This is the turning shell of a delivery robot's hub motor, and it carries the tyre. Along the axle, from the tyre's mid-plane outward, it holds a 25 × 37 × 5 mm seal from −30, a 25 × 47 × 12 mm ball bearing from −24, a 54 mm encoder ring at −12.5 and a magnet ring, 120 mm across, from −15 to 13; a cover with a 119.9 mm spigot closes it at 20 with six M4 screws on a 134 mm circle. The solid tyre is 40 mm wide at a 150 mm seat and has six half-round ribs, 10 mm across and 4 mm high; the wheel's arm begins at −36. Motor torque peaks at 20 Nm, a kerb hit gives 760 N, the motor heats the shell to as much as 80 °C, and 4,000 are needed a year.

Kerb hits and a bearing seat in one thin shell call for tough metal that also sheds the motor's heat. At 4,000 a year a forging die pays, and 6061 aged to T6 gives the strength.

The forging is a cup with a web about 5.5 mm thick. Seats for magnets, cover, tyre, bearing and seal are turned in one chucking, because the air gap depends on their running true to each other. The bearing's bore is 0.035 mm under size, but that alone doesn't hold every bearing at 80 °C: the aluminium outgrows the steel by 0.033 mm, and a standard bearing may be 0.011 mm under its 47 mm, which leaves it up to 0.009 mm loose even in an exact bore. Its outer ring is therefore pressed in with a retaining compound rated above 80 °C, kept clear of the bearing's seals. A medium-strength grade is enough, and lets a worn bearing be pressed out again.

Between magnets and tyre the wall is 15 mm, enough for the M4 threads. Six grooves, 4 mm deep, take the tyre's ribs; they lie midway between the screws, where the wall can spare the metal. At 20 Nm the ribs see about 0.3 MPa. Only the inboard side has a flange, 158 mm across, so the tyre slides on from outside.

The part in CadQuery (millimetres):

```python
"""Rim."""

import math
import cadquery as cq

SEAT_R = 75
LIP_R = 79
SEAT_HALF = 20
COVER_PCD = 134
COVER_SCREWS = 6
LUGS, LUG_D, LUG_DEEP = 6, 10, 4  # the tyre's ribs lie in grooves of the rim: 0.3 MPa at 20 Nm
ROTOR_R = 60
STACK = (-15, 13)
INBOARD, AXLE_SEAL = (25, 47, 12), (25, 37, 5)  # 6005, DIN 3760
INBOARD_Z = -24
SEAL_Z = -30
ENCODER_Z = -12.5
BEARING_PRESS = 0.035  # for bearings with C3 clearance; at 80 C the aluminium seats grip only full-size bearings, so the outer rings are fitted with retaining compound too


def tan(angle):
    return math.tan(math.radians(angle))


def polar(r, angle):
    return r * math.cos(math.radians(angle)), r * math.sin(math.radians(angle))


def outline(points):
    """A closed sketch through (u, v) corners; a third number rounds that corner."""
    corners = [p[:2] for p in points]
    s = cq.Sketch().polygon(corners + corners[:1])
    for u, v, r in (p for p in points if len(p) > 2):
        s = s.reset().vertices(cq.selectors.NearestToPointSelector((u, v, 0))).fillet(r)
    return s.reset()


def revolved(points):
    """A round piece from its (r, z) outline."""
    return cq.Workplane("XZ").placeSketch(outline(points)).revolve(360, (0, 0, 0), (0, 1, 0))


COVER_HOLES = [(*polar(COVER_PCD / 2, k * 360 / COVER_SCREWS), SEAT_HALF + 3) for k in range(COVER_SCREWS)]
PITCHES = {3: 0.5, 4: 0.7, 5: 0.8, 6: 1, 8: 1.25, 10: 1.5}


def tapped(d, start, depth):
    """A blind tapped hole from start under a screw's head, drilled three pitches deeper."""
    core, end = (d - PITCHES[d]) / 2, -start - depth
    floor = end - 3 * PITCHES[d]
    return revolved([(0, -start), (d / 2, -start), (d / 2, end), (core, end), (core, floor), (0, floor - core * tan(20))])


def round_solid(profile):
    """A solid of revolution inside the (r, z) profile."""
    return revolved([(0, profile[0][1]), *profile, (0, profile[-1][1])])


def lug_places(seat_r):
    return [polar(seat_r - LUG_DEEP + LUG_D / 2, (k + 0.5) * 360 / LUGS) for k in range(LUGS)]


RIM_SEATS = [(ROTOR_R + 0.6, SEAT_HALF), (ROTOR_R, SEAT_HALF - 1.2), (ROTOR_R, STACK[0]), (55, STACK[0])]
TYRE_SEAT = [(SEAT_R - 1, SEAT_HALF), (SEAT_R, SEAT_HALF - 2), (SEAT_R, -SEAT_HALF), (LIP_R + 1, -SEAT_HALF)]
INBOARD_R = (INBOARD[1] - BEARING_PRESS) / 2
RIM_BORE = [(29, ENCODER_Z + 1.5), (29, ENCODER_Z), (INBOARD_R + 0.5, ENCODER_Z), (INBOARD_R, ENCODER_Z - 0.5), (INBOARD_R, INBOARD_Z),
            (AXLE_SEAL[1] / 2 + 0.4, INBOARD_Z), (AXLE_SEAL[1] / 2, INBOARD_Z - 0.8), (AXLE_SEAL[1] / 2, SEAL_Z), (14, SEAL_Z), (14, -33)]


def rim_forging():
    return revolved([(0, -32.5), (23, -32.5, 2), (27, -27.5, 3), (52, -27.5, 2), (54, -29, 1.5), (59, -29, 1.5), (61, -27.5, 2),
                     (LIP_R - 0.4, -27.5, 2), (LIP_R, -SEAT_HALF - 1), (SEAT_R + 1.5, SEAT_HALF + 1.2, 2),
                     (ROTOR_R - 1, SEAT_HALF + 1.2, 2), (56, -22, 3), (28.6, -22, 2), (27.7, ENCODER_Z + 1.2, 1.5), (22, ENCODER_Z + 1.2, 1.5), (21, INBOARD_Z + 1.2, 3), (0, INBOARD_Z + 1.2)])


def make_rim():
    seats = revolved([(55, SEAT_HALF + 2), (LIP_R + 1, SEAT_HALF + 2), *TYRE_SEAT[::-1], *RIM_SEATS])
    lugs = cq.Workplane("XY").workplane(offset=-SEAT_HALF).pushPoints(lug_places(SEAT_R)).circle(LUG_D / 2).extrude(2 * SEAT_HALF)
    rim = rim_forging().cut(seats).cut(round_solid(RIM_BORE)).cut(lugs)
    screw_hole = tapped(4, 3, 11)
    for place in COVER_HOLES:
        rim = rim.cut(screw_hole.translate(place))
    return rim


result = make_rim()
```
